Where two links of a robot arm join, a ring of screws lies open round the neck. It needs a cover that looks like part of the painted arm and keeps dust and fingers off the screws.

- Seat: a groove 200 mm in diameter and 20 mm wide, 1 mm below the neck's 202 mm skin. On one of the arm's two necks of this size the groove's outer side is open, and the next housing turns 1 mm beyond the neck's end.
- In it lie 16 countersunk M6 screws, each sunk 0.5 mm below the groove's floor.
- The cover must not stand proud of the skin.
- The arm is already assembled when it goes on, so it can't be slid over an end.
- It comes off for service and goes back on.
- No load but handling; dry hall with card dust.
- 400 a year.

A closed ring can't get onto an assembled arm, so this is an open one: a laser-cut strip of 5052-H32, rolled to 100.1 mm inner radius.

The strip is 0.8 mm thick. With 0.1 mm below it for transfer tape, its face ends 0.1 mm under the skin, before paint. The width of 19.5 mm leaves 0.5 mm in the groove. Where the groove's outer side is open, the strip is laid against the inner one, so its edge stays 1.5 mm from the turning housing. The ring covers 359.5°, so the joint is a slit of about 0.9 mm.

To go over the neck it is sprung open to about twice its radius, which makes an opening of some 400 mm for a 200 mm neck. The surface then strains by 0.4 / 100.5 / 2 = 0.2 %, below this temper's yield at about 0.27 %, so it springs back. Because the screws are sunk, it lies flat and needs no holes or clips of its own.

The model, in FreeCAD:

```python
"""Large band."""

import FreeCAD as App
import Part
from FreeCAD import Vector

BAND_T, BAND_SEAT = 0.8, 1  # strip over the radial screws of a neck, and the depth of its seat
BAND_WRAP = 359.5  # degrees

radius = 102
neck_r = 101
neck_end = 124

band_w = neck_end - radius - 2
band_r = neck_r - BAND_SEAT

inner = band_r + 0.1
profile = Part.Face(Part.makePolygon([
    Vector(inner, 0, 0),
    Vector(inner, 0, band_w - 0.5),
    Vector(inner + BAND_T, 0, band_w - 0.5),
    Vector(inner + BAND_T, 0, 0),
    Vector(inner, 0, 0),
]))
strip = profile.revolve(Vector(0, 0, 0), Vector(0, 0, 1), BAND_WRAP)

result = strip
Part.show(result)
```
